At the left side of a progressive die, one lower cutting tool makes two kinds of cut: slots that free a 12 mm ribbon, and a length of the coil's raw edge. Let x run outward from the strip's centre line, and y along the feed from a line 617 mm behind the entry.

- Slots: x 198 to 208, y -9 to 31; x 220 to 230, y -46 to 46; corners 2.5 mm.
- Edge: the coil reaches x 284, at most 285.2. From y 3 to y 57 it is trimmed to x 260. Before y 3 it is still whole.
- 373 mm of cut in 2 mm sheet at 390 N/mm² gives 291 kN.
- The subplate's top is 38 mm below the cutting face and may be pocketed. Edge scrap falls at x 259 to 289.
- Room: x 180 to 290, y -60 to 59.
- The edges need regrinding. One tool a year.

The open edge cut shapes this steel. Its outer face is itself a cutting edge, at x 260 from y 3 onward. Because the trim starts in whole stock, the scrap must also be cut across. A heel does that: it reaches out to x 287, 1.8 mm past the widest coil. It is 9 mm long at its tip and runs back at 45° into the body, which gives it a broad root.

An edge cut on one side pushes the steel toward the strip's centre. The block is therefore 48 mm high, with 10 mm in a pocket of the subplate, and its inner face bears on the pocket's wall.

The slots are straight for 10 mm and then open by 1 mm a side, so they can be reground and still let scrap drop. Two M8 screws have their heads 10 mm down, under that stock, and two 8 mm dowels locate the steel. It is D2, milled, hardened, ground and wire cut.

CAD program (build123d, mm):

```python
"""Short edge steel.

The origin lies on the strip's centre line, level with the steel's base. Outward is -x here, so the brief's x 260 is x -260; y is as in the brief, and z runs up to the cutting face.
"""

from collections import namedtuple
from build123d import *

Thread = namedtuple("Thread", "pitch clear bore head key")
METRIC = {
    5: Thread(0.8, 5.5, 10, 8.5, 4), 6: Thread(1, 6.6, 11, 10, 5), 8: Thread(1.25, 9, 15, 13, 6),
    10: Thread(1.5, 11, 18, 16, 8), 12: Thread(1.75, 13.5, 20, 18, 10), 16: Thread(2, 17.5, 26, 24, 14),
    20: Thread(2.5, 22, 33, 30, 17), 30: Thread(3.5, 33, 48, 45, 22),
}
Fix = namedtuple("Fix", "size length seat screws dowel dowels", defaults=(0, ()))
ROOT_R = 0.5  # inside corners and grinding reliefs of hardened pieces
FLIP = Rot(180, 0, 0)
SIDES = (1, -1)


def along(*ys, x=0):
    return [(x, y) for y in ys]


STEEL_T = 38
PITCH, FIRST_STATION = 330, 1220
STRIP_EDGE = 260
COIL_LEFT_EDGE = 284
WINDOW_IN = 180
WINDOW_OUT = 284
WINDOW_PLAY = 3
SIDE_STEEL_OUT = 280
CUTTING_LAND, BACK_RELIEF, OPENING_R, RELIEF_R, STEEL_BEVEL = 10, 1, 2.5, 5.5, 5
PILOT_X = 242
FIRST_PILOT_Y = 105
PILOT_HOLE_D = 10.5
PILOTS = along(*(FIRST_PILOT_Y + k * PITCH for k in range(1, 11)), x=PILOT_X)
RIBBON_W, STEM_HALF, TIE_FROM, TIE_TO, TIE_CUT, CARRIER_EDGE = 12, 11, 88, 100, 10, 230
BlankEnd = namedtuple("BlankEnd", "crown corner slot")
BLANK_ENDS = {1: BlankEnd(220, 206, 6), -1: BlankEnd(198, 198, 10)}
Trim = namedtuple("Trim", "y length before cuts screws dowels")
TRIMS = {
    "Middle": Trim(227, 138, 3, [("inner", -60, 54)],
                   (along(-45, 45, x=248), along(-45, 45, x=240)), (along(-20, 20, x=248), along(-20, 20, x=240))),
    "Long": Trim(405, 174, 3, [("corner", TIE_TO, PITCH - TIE_TO), ("across", TIE_TO, TIE_TO + TIE_CUT),
                               ("across", PITCH - TIE_TO - TIE_CUT, PITCH - TIE_TO), ("outer", PITCH - TIE_TO - TIE_CUT, PITCH - TIE_FROM)],
                 ([(256, -40), (200, 72)], [(246, -73), (200, 72)]), ([(256, -12), (264, 42)], [(245, -20), (246, 70)])),
    "Short": Trim(617, 114, 2, [("inner", 48, TIE_FROM), ("outer", STEM_HALF, 103)],
                  ([(200, -38), (263, 30)], [(200, -38), (250, -20)]), ([(200, 20), (263, -30)], [(252, -44), (245, 40)])),
    "Last": Trim(866, 174, 1, [("inner", -TIE_FROM, -54), ("outer", -94, -STEM_HALF)],
                 ([(263, -62), (200, 62)], [(200, -8), (225, 62)]), ([(263, -20), (200, 30)], [(245, -70), (200, 30)])),
}
TRIM_SINK = 10
TRIM_H = STEEL_T + TRIM_SINK
TRIM_FIX = Fix(8, 45, 30, (), 8)
EDGE_TRIMS = {"Long": (342, 425), "Short": (620, 674), "Last": (779, 953)}
HEEL_OUT, HEEL_LAND, HEEL_SLOPE = COIL_LEFT_EDGE + 3, 9, 15  # where a trim starts in whole stock, a heel cuts across the coil's edge
TRIM_STEELS = {f"{size} {kind} steel": (size, side) for size in TRIMS for side, kind in zip(SIDES, ("side", "edge"))}
WINDOW_CORNERS = {"Middle": ((0, 18), (0, 18)), "Long": ((38, 38), (24, 38)), "Last": ((0, 0), (0, 0))}
WIDE_WINDOW_OUT = 298


def on(z, points, dy=0):
    """Places at height z, each from x, y and perhaps a turn."""
    return [Location((x, y + dy, z), (0, 0, turn[0] if turn else 0)) for x, y, *turn in points]


def spots(places, points):
    return [at * Pos(x, y) for at in places for x, y in points]


def handed(fix, side):
    """A fixing as it is (1), or mirrored in x (-1)."""
    return fix._replace(screws=[(side * x, y) for x, y in fix.screws], dowels=[(side * x, y) for x, y in fix.dowels])


def steel_fix(size, side):
    trim, k = TRIMS[size], SIDES.index(side)
    return handed(TRIM_FIX._replace(screws=trim.screws[k], dowels=trim.dowels[k]), side)


def middle_and_size(x0, x1, y0, y1):
    return (x0 + x1) / 2, (y0 + y1) / 2, abs(x1 - x0), abs(y1 - y0)


def slots(spans, side=1, y=0):
    """Openings (x, y, width, length) from their limits across and along."""
    return [middle_and_size(side * x0, side * x1, y + y0, y + y1) for x0, x1, y0, y1 in spans]


def lanes(side):
    """From and to across, of each kind of cut at one end of the blank."""
    crown, corner, slot = BLANK_ENDS[side]
    ribbon = crown + slot + RIBBON_W
    return {"inner": (crown, crown + slot), "outer": (ribbon, ribbon + slot), "corner": (corner, CARRIER_EDGE), "across": (corner, ribbon + slot)}


def steel_slots(size, side, y=0, **wider):
    """A side steel's openings. The ribbons' ends need no cuts of their own where they lie within the corner's."""
    trim, across = TRIMS[size], lanes(side) | wider
    cuts = [(*across[lane], y0, y1) for lane, y0, y1 in trim.cuts if lane != "across" or across[lane] != across["corner"]]
    return slots(cuts, side, FIRST_STATION - trim.before * PITCH - trim.y + y)


def screw_holes(fix, top, places=(Location(),), dowels=True, root=0):
    """Counterbored screw holes and reamed dowel holes through a piece of that height."""
    thread, tops = METRIC[fix.size], [at * Pos(0, 0, top) for at in places]
    bores(spots(tops, fix.screws), thread.clear, top)
    if top > fix.seat:
        bores(spots(tops, fix.screws), thread.bore, top - fix.seat, root)
    if dowels:
        bores(spots(tops, fix.dowels), fix.dowel, top)


def hollow(floor, depth, root):
    """The room over a pocket's floor, with a radius where floor and wall meet."""
    with BuildPart() as room:
        raise_up(floor, depth)
        if root:
            fillet(room.edges().group_by(Axis.Z)[0], root)
    return room.part


def sink(places, shape, depth, root=0):
    """A pocket of that shape under each place."""
    room = Pos(0, 0, -depth) * hollow(shape, depth, root)
    with Locations(*places):
        add(room, mode=Mode.SUBTRACT)


def bores(places, d, depth, root=0):
    if places:
        sink(places, openings([(0, 0, d, d)], 0), depth, root)


def outline(points, radius=0):
    with BuildSketch() as shape:
        with BuildLine():
            Polyline(*points, close=True)
        make_face()
        if radius:
            fillet(shape.vertices(), radius)
    return shape.sketch


def openings(rows, radius):
    """Rounded openings (x, y, width, length); one as long as it is wide is round."""
    with BuildSketch() as shape:
        for x, y, w, l in rows:
            with Locations((x, y)):
                Circle(w / 2) if w == l else RectangleRounded(w, l, radius)
    return shape.sketch


def raise_up(sketch, height, z=0, mode=Mode.ADD):
    extrude(Pos(0, 0, z) * sketch, height, dir=(0, 0, 1), mode=mode)


def cut_up(sketch, height, z=0):
    raise_up(sketch, height, z, Mode.SUBTRACT)


def cornered(points):
    """An outline through points; a third number rounds that corner."""
    with BuildSketch() as shape:
        add(outline([point[:2] for point in points]))
        for r, z, radius in (point for point in points if len(point) == 3):
            fillet(shape.vertices().sort_by_distance((r, z, 0))[0], radius)
    return shape.sketch


def relief_plan(w, l):
    return openings([(0, 0, w + 2 * BACK_RELIEF, l + 2 * BACK_RELIEF)], RELIEF_R if w / 2 + BACK_RELIEF > RELIEF_R else OPENING_R + BACK_RELIEF)


def cutting_openings(rows, height):
    """Openings that are straight for the life of the edge, and wider below so that the scrap falls."""
    cut_up(openings(rows, OPENING_R), height)
    for x, y, w, l in rows:
        sink([Pos(x, y) * FLIP], relief_plan(w, l), height - CUTTING_LAND, ROOT_R)


def window_out(size, side):
    return WIDE_WINDOW_OUT if size == "Last" or (size == "Long" and side < 0) else WINDOW_OUT


def trim_steel_corners(size, side):
    """A third number rounds that corner."""
    x0, end = WINDOW_IN + WINDOW_PLAY, TRIMS[size].length / 2
    start = EDGE_TRIMS[size][0] - TRIMS[size].y if size in EDGE_TRIMS else -end
    if side > 0:
        corner = max(WINDOW_CORNERS[size][0]) if size in WINDOW_CORNERS else 0
        x1, bevel = SIDE_STEEL_OUT, max(STEEL_BEVEL, corner - window_out(size, side) + SIDE_STEEL_OUT + WINDOW_PLAY)
        outer = [(x1 - bevel, -end), (x1, bevel - end), (x1, end - bevel), (x1 - bevel, end)]
    elif start > -end:
        outer = [(HEEL_OUT - HEEL_SLOPE, -end), (HEEL_OUT - HEEL_SLOPE, start - HEEL_LAND - HEEL_SLOPE), (HEEL_OUT, start - HEEL_LAND),
                 (HEEL_OUT, start), (STRIP_EDGE, start, OPENING_R), (STRIP_EDGE, end)]
    else:
        outer = along(-end, end, x=STRIP_EDGE)
    inner = [(x0 + STEEL_BEVEL, end), (x0, end - STEEL_BEVEL), (x0, STEEL_BEVEL - end), (x0 + STEEL_BEVEL, -end)]
    return [(side * x, *rest) for x, *rest in dict.fromkeys(outer + inner)]


def steel_pilots(size, side):
    """Where a pilot of the upper half enters a steel."""
    trim = TRIMS[size]
    return [(side * x, y - trim.y) for x, y in PILOTS if abs(y - trim.y) < trim.length / 2]


name = "Short edge steel"

size, side = TRIM_STEELS[name]
with BuildPart() as p:
    raise_up(cornered(trim_steel_corners(size, side)), TRIM_H)
    cutting_openings(steel_slots(size, side), TRIM_H)
    bores(on(TRIM_H, steel_pilots(size, side)), PILOT_HOLE_D, TRIM_H)
    screw_holes(steel_fix(size, side), TRIM_H, root=ROOT_R)

result = p.part
```
